A pump motor hangs under the roof of a sealed box, and this piece must bring its 8 mm shaft out into chlorinated water 3 m deep, centre the motor, and carry up to 19 W of its heat into the water that flows past above. Heights count from the motor's face: a round pilot, 22 mm across, stands 2.5 mm high; the roof's collar begins at 4 mm, with a 50 mm bore that ends at the wet side at 12.5 mm; the impeller starts at 44 mm. The shaft seal is a bought 8 × 19 × 7, four screws pull the motor up against bosses 7.6 mm across on a 54 mm square, the water pushes down with 29 kPa, and 30,000 are needed a year.

Heat decides the material: a plastic plate would hold back the 19 W, so this is aluminium, turned from bar in two set-ups, since every feature is round about the shaft. Hard anodising protects it in pool water.

A flange 62 mm across and 4 mm thick lies on the motor's face and fills the space up to the roof's collar, so it is caught between the two and needs no screws of its own. The bosses stop the motor at the same height, so the motor's screws clamp the flange only where it comes out thicker than the space; where it comes out thinner, thermal paste fills the gap. It stays inside the four bosses. The water's push, 0.029 × π × 25² = 57 N, goes through it into the motor.

The spigot, 49.6 mm across, centres in the bore and stands 6.5 mm out of the roof, in the flow. Its groove, 46.8 mm across, leaves about 1.6 mm for a 2 mm O-ring, a squeeze of some 20%. A recess 22.2 mm across takes the motor's pilot, and a pocket at the wet end takes the shaft seal, all on one axis.

CAD program (CadQuery, mm):

```python
"""Pump plate. It lies on the motor's face with thermal paste, centres it in the roof, carries the shaft's seal, and stands in the pump's inflow. The motor's face is at z = 142, and the wet side is up."""

import cadquery as cq

PUMP_SEAL = (8, 19, 7)
PUMP_SEAL_Z = 153.5
PUMP_FACE_Z = 142
PUMP_PILOT = (22, 2.5)
PLATE_D, PLATE_SHOULDER_Z, PLATE_TOP, PLATE_HOLE_D, ROOF_BORE = 62, 146, 161, 11, 50  # the pump plate leads the motor's heat into the water
PLATE_GROOVE = (46.8, 148.6, 151.3)


def plate_profile():
    """The pump plate's outside and its inside, as (r, z) from the wet end."""
    flange, spigot, seal, pilot = PLATE_D / 2, ROOF_BORE / 2 - 0.22, PUMP_SEAL[1] / 2, PUMP_PILOT[0] / 2 + 0.08
    floor = PUMP_FACE_Z + PUMP_PILOT[1] + 0.3
    return ([(spigot - 0.8, PLATE_TOP), (spigot, PLATE_TOP - 1.5), (spigot, PLATE_SHOULDER_Z), (flange - 0.4, PLATE_SHOULDER_Z), (flange, PLATE_SHOULDER_Z - 0.4), (flange, PUMP_FACE_Z)],
            [(seal + 0.4, PLATE_TOP), (seal, PLATE_TOP - 0.6), (seal, PUMP_SEAL_Z), (PLATE_HOLE_D / 2, PUMP_SEAL_Z), (PLATE_HOLE_D / 2, floor), (pilot, floor), (pilot, PUMP_FACE_Z + 0.5), (pilot + 0.5, PUMP_FACE_Z)])


outside, inside = plate_profile()
groove_d, groove_z0, groove_z1 = PLATE_GROOVE
groove = (
    cq.Workplane("XY", origin=(0, 0, groove_z0))
    .circle(PLATE_D / 2)
    .circle(groove_d / 2)
    .extrude(groove_z1 - groove_z0)
)
plate = (
    cq.Workplane("XZ")
    .polyline(outside + inside[::-1])
    .close()
    .revolve(360, (0, 0, 0), (0, 1, 0))
    .cut(groove)
)

result = plate
```
